In a robot's elbow, a cable bundle of 15.5 mm comes in from the side, bends, and enters a tube that turns ±170° with the forearm. The bundle must not touch the tube's end. Its thickest line is 7 mm and wants a bend of at least three diameters. We need a fixed guide, 150 a year.

The datum is the tube's axis, with x forward, y across and z up. The tube has an 18 mm bore, chamfered 0.4 mm at its mouth, and ends at x = 32. A wall faces rearward at x = 52, with M4 threads at (y, z) = (±21.2, 29.1). Between wall and guide a belt pulley spins, with 23.5 mm radius; its belt runs off downward. A motor lies below, behind x = 29, with its top at z = −22. The motor's connector socket, from x = −44 to −25, rises to z = −17. A cast wall stands at y = 32. On the other side a clip holds the bundle at (−4, −36, −12), running across. The guide is fitted from the rear. Dry, clean space.

I make it a trumpet with its throat just before the tube. The throat is 17.5 mm wide, narrower than the tube's 18, so the bundle is held off the turning end. That is only 0.25 mm a side, as much as the screws' play in their holes. The chamfer at the tube's mouth adds 0.4 mm, so a guide that sits off centre still keeps the bundle off the rim. A gap of 0.7 mm separates guide and tube.

The bell has an 18 mm radius. A 7 mm line lying on it bends at 21.5 mm, just over three diameters. I stop the bell after 60°. Carried round to 90°, its mouth would have a radius of 26.8 mm and run into the motor, 22 mm below the axis. Now it ends at 18.8 mm outside. The last 30° the bundle turns freely on its way from the clip, where there is room for a bend of 27 mm. It must be clipped with that much slack, or it bends sharply over the bell's rim.

Two 9 mm posts, 20.7 mm long, reach forward past the pulley to the wall, on the side away from the belt. A 3.3 mm web ties them to the throat, and long M4 screws pass through them. On its way in the guide is lifted 5 mm, so that the bell passes 3.2 mm over the motor's socket. The motor is plugged in only afterwards, as its plug rises to z = −8 and would bar the way.

Trumpet, web and posts come out of the powder as one piece of PA12, which no simple mould would release. Tumbling smooths the bell.

CAD program (OpenSCAD, mm):

```openscad
// J4 guide. A trumpet that stands still before the J4 tube. It carries the harness's bend,
// and its throat, narrower than the tube, keeps the harness off the tube's turning end.

$fn = 96;
eps = 0.01;

J4_WALL_X = 52;
throat = 17.5;
bell = 18;
screws_d = 72;
screw_angles = [54, 126];
J4_GUIDE_X = [24, 31.3];  // its throat
J4_GUIDE_ANGLE = 60;      // how far round its bell goes
J4_GUIDE_WEB = 3.3;
J4_GUIDE_LEG_D = 9;
CLEAR_M4 = 4.5;

start = J4_GUIDE_X[0];
end = J4_GUIDE_X[1];
r = throat / 2;
wall = 2;
fillet_r = 0.8;
steps = 24;

guide_screws = [for (a = screw_angles) screws_d / 2 * [cos(a), sin(a)]];

// A point of the bell's bend, as (radius, level).
function curve(radius, turn) =
    [r + bell - radius * cos(turn), start - radius * sin(turn)];

function arc(centre, radius, from, to) =
    [for (k = [0:steps]) let (a = from + (to - from) * k / steps)
        centre + radius * [cos(a), sin(a)]];

// The trumpet's half section, with a rounded lip and a rounded throat edge.
module section() {
    inner_r = bell - fillet_r;
    outer_r = bell - wall + fillet_r;
    inner_turn = J4_GUIDE_ANGLE - asin(fillet_r / inner_r);
    outer_turn = J4_GUIDE_ANGLE - asin(fillet_r / outer_r);
    lip = J4_GUIDE_ANGLE + 270;  // the way the lip faces

    polygon(concat(
        [for (k = [0:steps - 1]) curve(bell, inner_turn * k / steps)],
        arc(curve(inner_r, inner_turn), fillet_r, inner_turn + 180, lip),
        arc(curve(outer_r, outer_turn), fillet_r, lip, outer_turn + 360),
        [for (k = [steps - 1:-1:0]) curve(bell - wall, outer_turn * k / steps)],
        [[r + wall, end]],
        arc([r + fillet_r, end - fillet_r], fillet_r, 90, 180)
    ));
}

module web() {
    translate([0, 0, end - J4_GUIDE_WEB])
        linear_extrude(J4_GUIDE_WEB)
            difference() {
                for (at = guide_screws)
                    hull() {
                        circle(d = J4_GUIDE_LEG_D);
                        translate(at) circle(d = J4_GUIDE_LEG_D);
                    }
                circle(r + 1);
            }
}

module legs() {
    for (at = guide_screws)
        translate([at[0], at[1], end - J4_GUIDE_WEB])
            cylinder(d = J4_GUIDE_LEG_D, h = J4_WALL_X - end + J4_GUIDE_WEB);
}

module screw_holes() {
    for (at = guide_screws)
        translate([at[0], at[1], end - J4_GUIDE_WEB - eps])
            cylinder(d = CLEAR_M4, h = J4_WALL_X - end + J4_GUIDE_WEB + 2 * eps);
}

// Drawn along Z, then laid along X.
rotate([90, 0, 90])
    difference() {
        union() {
            rotate_extrude() section();
            web();
            legs();
        }
        screw_holes();
    }
```
